Inside a robot's spring balancer, a rod pulls a piston against two compression springs. Please design the rod.

At one end it is welded into a steel neck: a 35.2 mm bore, 20 mm deep, whose floor lies 65 mm from the centre of the upper bearing eye. At the other end the piston's face lies 640 mm from that same centre. The piston is 28 mm thick with a 17 mm hole, and has to come off for a change of springs. In between, the rod slides through a bronze bush of 35.1 mm bore, 25 mm long, by up to about 215 mm. With the rod fully in, the bush stands 9 mm from the neck.

The pull is 7.8 to 12.9 kN, never a push. Even at the least pull the outer spring is pressed 379 mm short of its free length. Grease and some brick dust reach the sliding part. The yearly number is 300.

A rod that is only pulled cannot buckle, so bush and wear settle its size. At 35 mm it runs in the bush with 0.1 mm of play. The distance from piston to the neck's floor is 640 − 65 = 575 mm, which is its length.

S355 is chosen for the weld at the neck. It is soft for a sliding surface, so the rod is chromed against dust. Bright bar is already round and true enough, so the work is sawing, facing the piston's end square, a chamfer on it, one thread and the plating. The bush has to go on over that end, since the other is welded. With 0.05 mm of room a side, a sharp edge would score it, so the end has a 1 mm chamfer, cut before plating.

The piston is held by a single M16 screw through its 17 mm hole, so it can be removed. But the springs push on it with 7.8 kN even when the rod is fully in, and would throw it off. The screw may be loosened only in a press that bears on the piston round the screw, and then lets it back by some 380 mm until both springs are slack. The thread is 36 mm deep in the rod's end. At 12.9 kN the screw's 157 mm² sees at most 82 MPa on top of its tightening. The rod round the thread keeps 761 mm², so 17 MPa. The other end has no thread, and its last 26 mm are masked from the chrome, which would spoil the weld and give off poisonous fume. That is the 20 mm in the neck and 6 mm for the seam, and ends 3 mm short of the bush.

CAD program (build123d, mm):

```python
"""Balancer rod. z = 0 is its threaded end, at the piston's face, 640 mm from the eye's centre; Z runs toward the eye."""

from collections import namedtuple
from build123d import *

Holes = namedtuple("Holes", "face spots d depth kind head pitch", defaults=("through", None, None))  # head: counterbore (d, depth)
Seat = namedtuple("Seat", "face d depth")  # a bored seat with a lead-in
Rim = namedtuple("Rim", "face d sweep", defaults=(360,))  # the broken edge round a faced boss; sweep: degrees, evenly about the face's X
COARSE = {3: 0.5, 4: 0.7, 5: 0.8, 6: 1, 8: 1.25, 10: 1.5, 12: 1.75, 16: 2, 20: 2.5, 24: 3}
UP = (Align.CENTER, Align.CENTER, Align.MIN)
CENTRE = [(0, 0)]


def under(z, x=0, y=0):
    return Plane((x, y, z), (1, 0, 0), (0, 0, -1))


BALANCER_UP, BALANCER_OUT = 300, 1080  # from the robot's shoulder to the balancer's two pins; the difference is the least distance between them
LEAD_IN = 1
EDGE = 0.5
EYE_FLOOR = 52
SEAT_STEP, SEAT_SPIGOT = 6, 10  # on piston and head: the step centres the outer spring, the spigot the inner
PISTON_AT, PISTON_RIM, PULL_ROD_D, PULL_NECK = 112, 12, 35, (33, 20)
PISTON_T = PISTON_RIM + SEAT_STEP + SEAT_SPIGOT
BALANCER_SHORT = BALANCER_OUT - BALANCER_UP
PULL_ROD_LONG = BALANCER_SHORT - EYE_FLOOR - PULL_NECK[0] + PULL_NECK[1] - PISTON_AT - PISTON_T
PULL_ROD_TAP = Holes(under(0), CENTRE, 16, 36, "tap")


def pitch_of(holes):
    return holes.pitch or COARSE[holes.d]


def pilot_of(holes):
    """Diameter and full depth of the drill that goes before a tap or reamer."""
    blind = not holes.kind.endswith("through")
    if holes.kind.startswith("tap"):
        return round(holes.d - pitch_of(holes), 1), holes.depth + 3 * pitch_of(holes) * blind
    if holes.kind.startswith("ream"):
        return holes.d - (0.5 if holes.d > 13 else 0.2), holes.depth + 2 * (holes.kind == "ream")
    return holes.d, holes.depth


def machine(*features):
    """Cuts seats, rims and patterns of holes into the piece that is being built."""
    cutters = []
    for cut in features:
        if isinstance(cut, Rim):
            corner = Face(Wire.make_polygon([(cut.d / 2 + EDGE * r, 0, EDGE * z) for r, z in ((-2, 1), (1, 1), (1, -2))]))
            cutters.append(Solid.revolve(corner, cut.sweep, Axis.Z).move(cut.face.location * Rot(0, 0, 50 if cut.sweep == 360 else -cut.sweep / 2)))
            continue
        if isinstance(cut, Seat):
            wall, spots = [(cut.d / 2 + LEAD_IN, 0), (cut.d / 2, -LEAD_IN), (cut.d / 2, -cut.depth)], CENTRE
        else:
            steps = list(dict.fromkeys([*([cut.head] if cut.head else []), (cut.d, cut.depth), pilot_of(cut)]))
            starts = [0, *(depth for _, depth in steps)]
            wall, spots = [(d / 2, -z) for (d, depth), start in zip(steps, starts) if depth > start for z in (start, depth)], cut.spots
        section = Face(Wire.make_polygon([(r, 0, z) for r, z in [(0, 0), *wall, (0, wall[-1][1])]]))
        cutters += [Solid.revolve(section, 360, Axis.Z).move(cut.face.location * Pos(x, y) * Rot(0, 0, 50)) for x, y in spots]
    if cutters:
        add(cutters, mode=Mode.SUBTRACT)


def round_bar(d, long, *holes, edge=0):
    """With edge, its end at z = 0 is chamfered."""
    with BuildPart() as bar:
        Cylinder(d / 2, long, align=UP)
        if edge:
            chamfer(bar.edges().group_by(Axis.Z)[0], edge)
        machine(*holes)
    return bar.part


result = round_bar(PULL_ROD_D, PULL_ROD_LONG, PULL_ROD_TAP, edge=LEAD_IN)  # the bush goes on over the threaded end
```
